Design the lower shell of a 25 g three-rotor flying toy; it carries everything else. Datum: body centre on the seam, z up, angles from +x.
- Three upright motors, 6 mm across, 34 mm out at 90°, 210° and 330°, tails at z -10.2. Wires run inward.
- Top shell: 42 mm round cages on those axes. Six 1.4 mm screws come down 18.9 mm from the axes, 45° either side of outward, and bite 3 mm.
- Flight board, underside z +0.6: three screws from below, 13 mm out at 56°, 176°, 296°.
- Cell and pad, 20x15x7.5 mm, centred under it.
- Bearing, 6 mm across, 2 mm wide, outer face z -10.5. It holds a 15 mm cap, by which fingers pinch the toy.
- Optics looking down: 4.8 mm at (-8, 11.4), 4.6 mm at (-3, 10.4).
- Charging socket, 4.25x5.5x3.5 mm, under the board at (15.3, 2.4), facing 47.5°.
- Slide switch, 6.7x2.7x1.4 mm, under the board at (-1.6, -13.4), facing -85°. Its handle stands out 2 mm and slides 1.5 mm.
Polished-metal look, 2 m falls, 60,000 a year.

Weight rules here, so the shell is injection-moulded ABS with a 0.9 mm skin, metallised for the look; aluminium would weigh 2.6 times as much.

A bar across each cage carries a motor pocket 8.7 mm deep. Its bore is 6.1 mm, and six ribs reach 0.1 mm into the can's room; they crush as the motor goes in and take up scatter. A channel under the tail leads the wires to a groove in the bar.

Side windows lighten the cages. The end ring stops at 19 mm radius and the belt begins at about 19.9 mm, so the windows need no slides.

The bearing presses in from below against a lip, and a web backs each of its six crush ribs. Three bosses rise 0.6 mm above the seam to meet the board. A bed and a rear wall take the plug's push on the socket.

The two optics holes alone would leave only 0.1 mm between them, which may not fill. That is too thin for ABS, so a slot 3 mm wide joins the holes, which leaves no plastic thinner than 1.1 mm between them.

The part in build123d (millimetres):

```python
"""Bottom shell. Drawn upside down, with z as depth below the seam; the last step mirrors it, so that z points up."""

import math
from build123d import *

DRAFT = 3  # outer walls, and wherever steel shuts on steel
RIB_DRAFT = 0.75  # ribs, bosses and bores
GAP = 0.15  # between mouldings that lie in one another
BEYOND = 30  # past the highest face of any half
ARM = 34
ARMS = (90, 210, 330)
FLANKS = (30, 150, 270)
SKIN = 0.9
CAGE_R = 21
CAGE_DEPTH = 11.5
BELT_DEPTH = 2
BELT_WALL = 1
SHOULDER = ((20.15, 9.6), (19.6, 10.95), (18.4, CAGE_DEPTH))
GRILLE_DEPTH = 10.2
CAGE_ROOM_R = 19.1
RING_R = 19
THROAT_R = {1: 17.5, -1: 17}  # top ring, bottom ring
POST_WIDE = 1.5
POSTS = (0, 90, -90, 113, -113)  # round each cage, from the outward direction
CAGE_SCREWS = (45, -45)
CAGE_SCREW_R = 18.9
CAGE_BOSS_D = 3.6
CAGE_BOSS = {1: 2, -1: 3.4}
SCALLOP_R = 3.2
SPOKE_ROOT, SPOKE_TIP = 2.7, 1.6
STAR_IN, STAR_OUT, STAR_BAR, STAR_THICK = 7, 17.7, 1, 0.95
GRILLE_HUB_D = 5.2
TONGUE_HIGH = 1.2  # sets the belts to each other
BODY_DEPTH = {1: 7.5, -1: 8.5}
BODY_R = 26
FLANK_AT, FLANK_R, FLANK_BEVEL = 32.2, 16, 2.5
SURROUND_R, SURROUND_TOP_R, SURROUND_HIGH = 9.1, 7.6, 2
PEEP_D = 2
LAMP_HOLE_R = 11
BODY_SCREW_R = 13
BODY_SCREWS = (56, 176, 296)
WELL_D = 2.9
EYE_D, SHIELD_D = 4.8, 4.6
EYES = {1: (-6.8, -10.6), -1: (-8, 11.4)}  # the lower one
BEAMS = {1: (-1.9, -12.8), -1: (-3, 10.4)}  # the lower one
OPTICS_SLOT = 3  # width of the slot that joins the two lower holes, between which only 0.1 mm would stand
SIDE_LAMPS = FLANKS[:2]
SIDE_LAMP_R = 13.6
SMALL_PILOT, SMALL_CLEAR = 1.1, 1.6
BEARING_D = 6
BEARING_WIDE = 2
BEARING_RACE = 4.2
CRUSH, CRUSH_R, SLIP = 0.1, 0.4, 0.05  # crush ribs, drawn as moulded: their bite, their radius, and the play of the seat between them
CAP_RIBS = 6  # webs that carry the fingers' pinch from the bearing to the wall, each behind a crush rib
MOTOR_D = 6
POCKET_D, POCKET_MOUTH = 8.2, 1.5  # its depth
BAR_WIDE, BAR_RIB_HIGH = 2.8, 1.6
WIRE_GROOVE = 1.1
WIRE_SLOT = 1.6
WIRE_SILL = 6.4
LEAD_WAY, LEAD_RAMP, POCKET_FOOT = 0.7, (3.4, 5.2), 11.8  # the channel under the motor's end cap, and where it rises into the groove
FLIGHT_BOARD_Z, FLIGHT_BOARD_THICK = 0.6, 0.8
FLIGHT_BOARD_TOP = FLIGHT_BOARD_Z + FLIGHT_BOARD_THICK
CELL_ARM = ARMS[2]
LEAD_D = 0.5
MINI_SWITCH, MINI_THROW, MINI_HANDLE = (6.7, 2.7, 1.4), 1.5, 2  # MSK-12C02
SWITCH_TURN, SWITCH_SUNK = 5, 1.5
SWITCH_PLACE = Pos(0, -FLANK_AT) * Rot(0, 0, SWITCH_TURN) * Pos(0, FLANK_R + SWITCH_SUNK + MINI_SWITCH[1] / 2)
SOCKET, SOCKET_TURN, SOCKET_PROUD = (4.25, 5.5, 3.5), 17.5, 0.15  # Molex PicoBlade 53048-0210, square to the hollow flank
SOCKET_PLACE = Rot(0, 0, 120) * Pos(0, -FLANK_AT) * Rot(0, 0, SOCKET_TURN) * Pos(0, FLANK_R - SOCKET_PROUD + SOCKET[1] / 2)


def lean(height, angle=DRAFT):
    return height * math.tan(math.radians(angle))


def polar(radius, angle):
    return radius * math.cos(math.radians(angle)), radius * math.sin(math.radians(angle))


def frame(x0, y0, x1, y1, radius=0):
    return (x0, y0, radius), (x1, y0, radius), (x1, y1, radius), (x0, y1, radius)


def contour(corners, inset=0.0, z=0.0, full=False):
    """A face through corners (x, y, radius), each edge moved in by its inset. With full, outside corners stay round however far in."""
    insets = inset if isinstance(inset, list) else [inset] * len(corners)
    sides = []
    for a, b, moved in zip(corners, (*corners[1:], corners[0]), insets):
        way = Vector(b[0] - a[0], b[1] - a[1]).normalized()
        sides.append((Vector(a[0], a[1], z) + Vector(-way.Y, way.X) * moved, way))
    bends = []
    for k, corner in enumerate(corners):
        (p, u), (q, v) = sides[k - 1], sides[k]
        tip = p + u * ((q - p).cross(v).Z / u.cross(v).Z)
        turn = math.atan2(u.cross(v).Z, u.dot(v))
        radius, loss = corner[2], math.copysign(1, turn) * (insets[k - 1] + insets[k]) / 2
        if not radius:
            bends.append((tip,))
            continue
        radius = radius**2 / (radius + loss) if full and loss > 0 else max(radius - loss, 0.3)
        reach = radius * math.tan(abs(turn) / 2)
        bends.append((tip - u * reach, tip + (v - u).normalized() * (radius / math.cos(turn / 2) - radius), tip + v * reach))
    edges = []
    for here, after in zip(bends, bends[1:] + bends[:1]):
        edges += [Edge.make_three_point_arc(*here)] if len(here) == 3 else []
        edges.append(Edge.make_line(here[-1], after[0]))
    return Face(Wire(edges))


def prism(corners, z0, z1, draft=DRAFT, inset=0.0):
    """An outline drawn up from z0 to z1. It narrows by the draft; a negative draft widens it."""
    with BuildPart() as form:
        if draft:
            loft([contour(corners, inset, z0), contour(corners, inset + lean(z1 - z0, draft), z1)], ruled=True)
        else:
            extrude(contour(corners, inset, z0), amount=z1 - z0, dir=(0, 0, 1))
    return form.part


def peg(at, diameter, z0, z1, draft=0.0):
    """A round along z with this diameter at z0. It narrows by the draft; a negative draft widens it."""
    with BuildPart() as form:
        with Locations((*at, z0)):
            if draft:
                Cone(diameter / 2, diameter / 2 - lean(z1 - z0, draft), z1 - z0, align=(Align.CENTER, Align.CENTER, Align.MIN))
            else:
                Cylinder(diameter / 2, z1 - z0, align=(Align.CENTER, Align.CENTER, Align.MIN))
    return form.part


def turned(*points):
    """A profile of (radius, z) points turned about z. A pair of points in place of one is an arc, by its middle and its end."""
    with BuildPart() as form:
        with BuildSketch(Plane.XZ):
            with BuildLine():
                last = points[0]
                for step in (*points[1:], points[0]):
                    if isinstance(step[0], tuple):
                        ThreePointArc(last, *step)
                    else:
                        Line(last, step)
                    last = step[1] if isinstance(step[0], tuple) else step
            make_face()
        revolve(axis=Axis.Z)
    return form.part


def crush_ribs(diameter, mouth, floor, count, inside=True, start=0):
    """Round ribs along z in a bore for this diameter, or on a stub for it. Each begins at the mouth with a lead-in."""
    way, taper = math.copysign(1, floor - mouth), lean(abs(floor - mouth), 0.6) / 2
    one = turned((0, mouth), (CRUSH_R - 2 * CRUSH, mouth), (CRUSH_R - taper, mouth + 0.4 * way), (CRUSH_R + taper, floor), (0, floor))
    radius = diameter / 2 + (CRUSH_R - CRUSH) * (1 if inside else -1)
    return [Pos(*polar(radius, start + 360 * k / count)) * one for k in range(count)]


def rib(x0, y0, x1, y1, z0, z1=BEYOND):
    """A rib that hangs from the ceiling down to z0."""
    return prism(frame(x0, y0, x1, y1), z0, z1, -RIB_DRAFT)


def cage_places():
    return [Rot(0, 0, angle) * Pos(ARM, 0) for angle in ARMS]


def cage_form():
    return turned((0, 0), (CAGE_R, 0), (CAGE_R - lean(BELT_DEPTH), BELT_DEPTH), SHOULDER[0], SHOULDER[1:], (0, CAGE_DEPTH))


def cage_room():
    inner = CAGE_R - BELT_WALL
    return turned((0, 0), (inner, 0), (inner - lean(BELT_DEPTH), BELT_DEPTH), (CAGE_ROOM_R, GRILLE_DEPTH), (0, GRILLE_DEPTH))


def cage_scallops(side):
    """The ways down to the two screw bosses of a cage."""
    half = CAGE_BOSS_D / 2 + 0.05
    mouth = ((CAGE_SCREW_R - half, -half, half - 0.1), (CAGE_R + 2, -half, 0), (CAGE_R + 2, half, 0), (CAGE_SCREW_R - half, half, half - 0.1))
    return [Rot(0, 0, angle) * prism(mouth, CAGE_BOSS[side], CAGE_DEPTH + 1, -2.5) for angle in CAGE_SCREWS]


def cage_windows():
    """The openings between belt, ring and posts. The quarter toward the body stays shut."""
    with BuildPart() as windows:
        add(turned((RING_R, BELT_DEPTH), (CAGE_R + 1, BELT_DEPTH), (CAGE_R + 1, CAGE_DEPTH + 1), (RING_R, CAGE_DEPTH + 1)))
        for angles, half in ((POSTS, POST_WIDE / 2 + 0.2), (CAGE_SCREWS, SCALLOP_R + 0.3)):
            with PolarLocations(0, 1):
                add([Rot(0, 0, a) * prism(frame(RING_R - 2, -half, CAGE_R + 2, half), 0, CAGE_DEPTH + 2, 1) for a in angles], mode=Mode.SUBTRACT)
        add(prism(((0.4, 0, 0), (-2 * CAGE_R, 2 * CAGE_R, 0), (-2 * CAGE_R, -2 * CAGE_R, 0)), 0, CAGE_DEPTH + 2, 1), mode=Mode.SUBTRACT)
    return windows.part


def grille():
    """A cross of tapered spokes with a four-pointed star between them."""
    tip = THROAT_R[1] + 0.6
    cross = []
    for angle in (0, 90, 180, 270):
        points = ((tip, -SPOKE_TIP / 2, 0), (tip, SPOKE_TIP / 2, 0), (SPOKE_ROOT / 2, SPOKE_ROOT / 2, GRILLE_HUB_D / 3))
        cross += [(*tuple(Vector(x, y).rotate(Axis.Z, angle))[:2], radius) for x, y, radius in points]
    star = [(*polar(STAR_OUT if k % 2 else STAR_IN, 45 * k), 0) for k in range(8)]
    with BuildPart() as part:
        with BuildSketch(Plane.XY.offset(GRILLE_DEPTH)):
            for a, b in zip(star, star[1:] + star[:1]):
                with Locations(((a[0] + b[0]) / 2, (a[1] + b[1]) / 2)):
                    Rectangle(math.dist(a, b), STAR_BAR, rotation=math.degrees(math.atan2(b[1] - a[1], b[0] - a[0])))
        extrude(amount=STAR_THICK)
        add(prism(cross, GRILLE_DEPTH, CAGE_DEPTH - 0.1, 14))
        add(turned((0.55, CAGE_DEPTH - 0.1), (0.7, CAGE_DEPTH - 0.35), (1, CAGE_DEPTH - 0.35), (1.3, CAGE_DEPTH), (0.55, CAGE_DEPTH)),
            mode=Mode.SUBTRACT)
    return part.part


def lead_way():
    """The channel that takes a motor's two leads from its end cap, under the can's rim, to the groove in the bar."""
    floor = GRILLE_DEPTH + LEAD_WAY
    with BuildPart() as way:
        with BuildSketch(Plane.XZ):
            Polygon((0, GRILLE_DEPTH), (0, floor), (-LEAD_RAMP[0], floor), (-LEAD_RAMP[1], GRILLE_DEPTH), align=None)
        extrude(amount=WIRE_GROOVE / 2, both=True)
    return way.part


def motor_mount():
    """The bar across the bottom ring, with the motor's pocket: a tee outward, and a channel for the wires toward the body."""
    reach, crest, groove = THROAT_R[-1] + 0.8, GRILLE_DEPTH - BAR_RIB_HIGH, WIRE_GROOVE / 2
    with BuildPart() as part:
        add(prism(frame(-reach, -BAR_WIDE / 2, reach, BAR_WIDE / 2), GRILLE_DEPTH, CAGE_DEPTH))
        add(prism(frame(MOTOR_D / 2 + 0.4, -SKIN / 2, RING_R + 0.6, SKIN / 2), crest, GRILLE_DEPTH, -DRAFT))
        add(prism(frame(-RING_R - 0.6, -BAR_WIDE / 2, -MOTOR_D / 2, BAR_WIDE / 2), crest, GRILLE_DEPTH, -RIB_DRAFT, lean(BAR_RIB_HIGH, RIB_DRAFT)))
        add(peg((0, 0), POCKET_D, POCKET_MOUTH, GRILLE_DEPTH, -RIB_DRAFT))
        add(peg((0, 0), POCKET_D + 2 * lean(GRILLE_DEPTH - POCKET_MOUTH, RIB_DRAFT), GRILLE_DEPTH, POCKET_FOOT, DRAFT))
        bore = MOTOR_D / 2 + SLIP
        add(turned((0, POCKET_MOUTH), (bore + 0.3, POCKET_MOUTH), (bore + 0.08, POCKET_MOUTH + 0.4), (bore, GRILLE_DEPTH), (0, GRILLE_DEPTH)),
            mode=Mode.SUBTRACT)
        add(crush_ribs(MOTOR_D, POCKET_MOUTH + 0.8, GRILLE_DEPTH, 6, start=30))
        add(prism(frame(-RING_R - 0.2, -groove, 0, groove), 0, GRILLE_DEPTH, RIB_DRAFT, -lean(GRILLE_DEPTH, RIB_DRAFT)), mode=Mode.SUBTRACT)
        add([lead_way(), peg((0, 0), MOTOR_D - 2.4, GRILLE_DEPTH, POCKET_FOOT)], mode=Mode.SUBTRACT)
    return part.part


def cage(side):
    with BuildPart() as part:
        add(cage_form())
        add([cage_room(), peg((0, 0), 2 * THROAT_R[side], GRILLE_DEPTH, CAGE_DEPTH)], mode=Mode.SUBTRACT)
        add(cage_windows(), mode=Mode.SUBTRACT)
        with BuildSketch(Plane.XY.offset(GRILLE_DEPTH)):
            with Locations([polar(CAGE_SCREW_R, angle) for angle in CAGE_SCREWS]):
                Circle(SCALLOP_R)
            Circle(THROAT_R[1] + 0.5, mode=Mode.INTERSECT)
        extrude(amount=CAGE_DEPTH - GRILLE_DEPTH)
        add(grille() if side > 0 else motor_mount())
        add([peg(polar(CAGE_SCREW_R, angle), CAGE_BOSS_D - 0.08, 0, CAGE_BOSS[side], -0.6) for angle in CAGE_SCREWS])
        add(cage_scallops(side), mode=Mode.SUBTRACT)
        add([peg(polar(CAGE_SCREW_R, angle), SMALL_CLEAR if side > 0 else SMALL_PILOT, 0, CAGE_BOSS[side]) for angle in CAGE_SCREWS],
            mode=Mode.SUBTRACT)
        if side < 0:
            inner = CAGE_R - BELT_WALL - 0.12
            with BuildSketch(Plane.XZ) as tongue:
                Polygon((inner - 0.8, -TONGUE_HIGH), (inner - 0.25, -TONGUE_HIGH), (inner, -0.4), (inner, 0), (inner + 0.4, 0),
                        (CAGE_ROOM_R + 0.4, GRILLE_DEPTH), (RING_R - 0.3, GRILLE_DEPTH), align=None)
            with BuildPart(mode=Mode.PRIVATE) as one:
                extrude(tongue.sketch, amount=POST_WIDE, both=True)
                add(prism(frame(0, -SKIN / 2, CAGE_R, SKIN / 2), -TONGUE_HIGH, GRILLE_DEPTH, -RIB_DRAFT), mode=Mode.INTERSECT)
            add([Rot(0, 0, angle) * one.part for angle in POSTS[1:3]])
    return part.part


def hub_form(side, inset=0.0):
    """The three-armed body between the cages, with the cone round the cap."""
    top, flank = BODY_DEPTH[side] - inset, FLANK_R + inset
    knee = top - FLANK_BEVEL + inset / 2
    edge = FLANK_R + FLANK_BEVEL + inset / 2
    bulge = ((flank + lean(knee) + edge) / 2 - 0.25, (knee + top) / 2 + 0.25)
    with BuildPart() as form:
        add(peg((0, 0), 2 * BODY_R, 0, top))
        with Locations([polar(FLANK_AT, angle) for angle in FLANKS]):
            add(turned((0, 0), (flank, 0), (flank + lean(knee), knee), (bulge, (edge, top)), (0, top)), mode=Mode.SUBTRACT)
        add(turned((0, top), (SURROUND_R - inset / 2, top), (SURROUND_TOP_R - inset / 2, top + SURROUND_HIGH), (0, top + SURROUND_HIGH)))
    return form.part


def hub_room(side):
    with BuildPart() as room:
        add(hub_form(side, SKIN))
        add([peg(polar(ARM, angle), 2 * CAGE_R + 0.04, 0, CAGE_DEPTH, -RIB_DRAFT) for angle in ARMS], mode=Mode.SUBTRACT)
    return room.part


def hub_notches(side):
    """Openings at the seam: for the side lamps, the switch, the socket and the motor wires."""
    slot, plug = MINI_THROW / 2 + 1.1, SOCKET[0] / 2 + 0.2
    notches = [SWITCH_PLACE * prism(frame(-slot, -MINI_SWITCH[1] - MINI_HANDLE, slot, 0), 0, MINI_SWITCH[2] / 2 + GAP),
               SOCKET_PLACE * prism(frame(-plug, -SOCKET[1], plug, 0), 0, GAP + (FLIGHT_BOARD_Z if side > 0 else SOCKET[2] - FLIGHT_BOARD_Z))]
    if side < 0:
        wire_way = prism(frame(ARM - CAGE_R - 1, -WIRE_SLOT / 2 - 0.1, ARM - RING_R + 1, WIRE_SLOT / 2 + 0.1), 0, WIRE_SILL, RIB_DRAFT)
        return notches + [Rot(0, 0, angle) * wire_way for angle in ARMS]
    axis, half = FLIGHT_BOARD_TOP + LEAD_D / 2, 1.5 + GAP
    with BuildPart() as arch:
        with BuildSketch(Plane.YZ.offset(SIDE_LAMP_R + 1)):
            add(contour(((-half - 0.1, 0, 0), (half + 0.1, 0, 0), (half - 0.05, axis + half, half - 0.1), (0.05 - half, axis + half, half - 0.1))))
        extrude(amount=3.5)
    return notches + [Rot(0, 0, angle) * arch.part for angle in SIDE_LAMPS]


def bearing_seat(side):
    face = BODY_DEPTH[side] + SURROUND_HIGH
    seat, floor = BEARING_D / 2 + SLIP, face - BEARING_WIDE
    lip = (BEARING_RACE + BEARING_D) / 4
    return turned((0, floor - SKIN), (lip, floor - SKIN), (lip, floor), (seat, floor), (seat, face - 0.3), (seat + 0.25, face), (0, face))


def body_screws():
    return [polar(BODY_SCREW_R, angle) for angle in BODY_SCREWS]


def socket_cradle():
    """A bed under the charging socket and a wall behind it, which take the plug's push and lever."""
    half, rear, floor = SOCKET[0] / 2, SOCKET[1] / 2 + 0.1, BODY_DEPTH[-1]
    bed = rib(-SKIN / 2, -SOCKET[1] / 2, SKIN / 2, rear + SKIN / 2, SOCKET[2] - FLIGHT_BOARD_Z + 0.1, floor)
    wall = rib(-half - 1, rear, half, rear + SKIN, 0.3, floor)
    return [(SOCKET_PLACE * one & hub_form(-1, SKIN / 2)) - peg(polar(ARM, CELL_ARM), 2 * CAGE_R - 1, 0, CAGE_DEPTH) for one in (bed, wall)]


side = -1

depth, face = BODY_DEPTH[side], BODY_DEPTH[side] + SURROUND_HIGH
with BuildPart() as shell:
    add(hub_form(side))
    add([place * cage_form() for place in cage_places()], mode=Mode.SUBTRACT)
    add(hub_room(side), mode=Mode.SUBTRACT)
    one = cage(side)
    add([place * one for place in cage_places()])
    add(peg((0, 0), BEARING_D + 2 * (SLIP + SKIN), depth - SKIN, face - SKIN / 2))
    web = prism(frame(BEARING_D / 2, -SKIN / 2, SURROUND_R, SKIN / 2), depth - SKIN, face, -RIB_DRAFT) & hub_form(side, SKIN / 2)
    with PolarLocations(0, CAP_RIBS):
        add(web)
    cuts = [bearing_seat(side), *(peg(at[side], size + 0.3, depth - 3.5, face) for at, size in ((EYES, EYE_D), (BEAMS, SHIELD_D)))]
    if side > 0:
        add([peg(at, SMALL_PILOT + 2 * SKIN + 0.2, FLIGHT_BOARD_TOP, depth - SKIN / 2, -RIB_DRAFT) for at in body_screws()])
        cuts += [peg(at, SMALL_PILOT, 0, depth) for at in body_screws()]
        cuts += [peg(at, PEEP_D, depth - SKIN, depth) for at in body_screws()]
        cuts += [peg(polar(LAMP_HOLE_R, angle), PEEP_D, depth - SKIN, depth) for angle in ARMS]
    else:
        add([peg(at, WELL_D + 2 * SKIN - 0.1, -FLIGHT_BOARD_Z, depth - SKIN / 2, -RIB_DRAFT) for at in body_screws()])
        cuts += [peg(at, WELL_D, 1 - FLIGHT_BOARD_Z, depth, -RIB_DRAFT) for at in body_screws()]
        cuts += [peg(at, SMALL_CLEAR, -FLIGHT_BOARD_Z, depth) for at in body_screws()]
        (x0, y0), (x1, y1) = EYES[side], BEAMS[side]
        slot = prism(frame(0, -OPTICS_SLOT / 2, math.dist(EYES[side], BEAMS[side]), OPTICS_SLOT / 2), depth - 3.5, face, 0)
        cuts.append(Pos(x0, y0) * Rot(0, 0, math.degrees(math.atan2(y1 - y0, x1 - x0))) * slot)
        add(socket_cradle())
    add(cuts + hub_notches(side), mode=Mode.SUBTRACT)
    add(crush_ribs(BEARING_D, face - 0.3, face - BEARING_WIDE, CAP_RIBS))
    if side < 0:
        mirror(about=Plane.XY, mode=Mode.REPLACE)

result = shell.part
```
